- One of three identical jaws that centre and grip a stirrer's tool shaft: usually 6 to 10 mm, but down to 0.5 mm.
- Heights are from the chuck's nose face, with an 8 mm shaft gripped.
- Guides: 6 mm bores, 120 degrees apart, leaning outwards by 15 degrees going up. Their axes lie 3.2 mm from the centre at height 0.
- Drive: a nut that turns at 18 to 24 mm. Its right-hand conical thread has three starts, 1 mm pitch, and ridges 0.4 mm wide with 0.6 mm gaps. The crests lie 10.5 mm from the centre at the bottom and 12.1 mm at the top.
- End of opening, at 10.2 mm: the tail meets a fixed hub, 41.5 mm up and 11.45 mm from the centre.
- Loads: 680 N on the shaft. A struck paddle adds 8.6 N m of bending.
- Vapour and drips reach it.
- 9,000 a year.

Grip, guidance and drive share one 5.95 mm rod, which slides in its bore with 0.05 mm of play. I turn it from 420 stainless, which resists vapour and hardens, then mill, harden and grind it.

The gripping land is cut at 15 degrees to the rod, so it lies parallel to the tool. It is about 15 mm long, which turns 8.6 N m into some 570 N at its ends. The land is 0.87 mm wide between bevels at 120 degrees to each other. Three such jaws close until 0.87 / √3 = 0.5 mm is left.

The back has teeth at 1 mm pitch, tilted 2.4 degrees to follow the nut's helix. On 6 to 10 mm shafts the nut holds about six, and each carries 680 × tan 15° / 6 = 30 N before friction.

At 39 mm long, the jaw meets the hub just as the chuck reaches 10.2 mm.

CAD program (build123d, mm):

```python
"""Jaw."""

import math
from functools import cache
from build123d import *

JAW_D = 5.95
JAW_LEAN = 15
JAW_R = 3.2
JAW_TIP = -1
JAW_L = 38
JAW_LAND = 0.87
PITCH = 1
GAP_W = 0.6
TOOTH_H = 0.6
TOOTH_PLAY = 0.3
JAW_TEETH = range(-5, 19)
HELIX = 2.4
NUT_Z = 18
SLOPE = math.tan(math.radians(JAW_LEAN))
SHAFT_D = 8
JAW = Pos(JAW_R, 0, 0) * Rot(0, JAW_LEAN, 0)
HANGING = (Align.CENTER, Align.CENTER, Align.MAX)


def jaw_back(z):
    """How far the jaws' backs lie from the chuck's axis at height z."""
    return JAW_R + JAW_D / 2 / math.cos(math.radians(JAW_LEAN)) + SLOPE * z


def jaw_face():
    """What is cut from a jaw's inner side, to leave a land between two bevels at 120 degrees."""
    grip, land, run = SHAFT_D / 2, JAW_LAND / 2, JAW_D / 2
    edge = (grip + run / math.tan(math.radians(60)), land + run)
    return [(edge[0], -edge[1]), (grip, -land), (grip, land), edge]


def jaw_gaps():
    """The middle of the root of each gap between a jaw's teeth."""
    heights = [NUT_Z + (k + 0.5) * PITCH for k in JAW_TEETH]
    return [(jaw_back(z - GAP_W / 2) - TOOTH_H - TOOTH_PLAY, 0, z) for z in heights]


@cache
def make_jaw():
    with BuildPart() as jaw:
        with Locations(JAW * Pos(0, 0, JAW_L)):
            Cylinder(JAW_D / 2, JAW_L + 4, align=HANGING)
        split(bisect_by=Plane.XY.offset(JAW_TIP))
        with BuildSketch(Plane.XY.offset(JAW_TIP)):
            Polygon(*jaw_face(), (-JAW_D, JAW_D), (-JAW_D, -JAW_D), align=None)
        extrude(amount=NUT_Z, mode=Mode.SUBTRACT)
        with Locations(*[Pos(*root) * Rot(HELIX, 0, 0) for root in jaw_gaps()]):
            Box(3, 2 * JAW_D, GAP_W, align=(Align.MIN, Align.CENTER, Align.CENTER), mode=Mode.SUBTRACT)
    return jaw.part


result = make_jaw()
```
